The mast carries the satellite antenna and compass of a spraying drone above its body. Heights are from the axis of the arm that it stands on.

Its lower end goes into an upright socket, 8.05 mm wide and 12 mm deep, with the mouth at 42 mm. The antenna has the same socket, facing down, and the underside of its disc is level with that socket's floor. Each socket has a 3.1 mm hole in one wall, 6 mm from its mouth, for an M3 screw; both holes face the same way, and together they set the compass on the nose.

The antenna weighs 45 g. The underside of its disc must be at least 127 mm up, to look over the canopy. Two-bladed propellers shake the craft at up to 137 Hz, and the mast must not resonate below that. It works outdoors. Yearly need: 300.

Two limits squeeze the length. The mast starts at 30 mm, on the lower socket's floor, so it must be at least 97 mm long to lift the antenna to 127 mm. Each extra millimetre lowers its frequency.

An 8 mm solid bar has I = 201 mm⁴. With about 100 mm from the lower socket's mouth to the antenna's centre, its stiffness is 3 x 71,000 x 201 / 100³ = 43 N/mm. With 48 g on top the first mode is near 150 Hz. At about 111 mm long it would drop to 137 Hz. I choose 105 mm, which puts the antenna at 135 mm. The clamp's own give will take a little off, so a tap test should confirm it.

The bar is drawn 7075-T6, sawn to length. It is no stiffer than other aluminium, but stronger where the 3 mm holes cross it. Those two holes are tapped M3 in one jig, 6 mm from each end and parallel, so the antenna's heading follows the foot's.

CAD program (FreeCAD, mm):

```python
"""Antenna mast. A screw at each end draws it against its socket, and sets the compass on the nose; its first mode is near 150 Hz.
Here z = 0 is the mast's lower end, 30 mm above the arm's axis."""

import FreeCAD as App
import Part
from FreeCAD import Vector

FOLD_D = 47
MAST_D = 8
MAST_L = 105
MAST_SOCKET = 12


def cross_hole(x, z, d):
    return Part.makeCylinder(d / 2, 2 * FOLD_D, Vector(x, -FOLD_D, z), Vector(0, 1, 0))


MAST_HOLES = (MAST_SOCKET / 2, MAST_L - MAST_SOCKET / 2)

mast = Part.makeCylinder(MAST_D / 2, MAST_L)
result = mast.cut([cross_hole(0, z, 3) for z in MAST_HOLES])

Part.show(result)
```
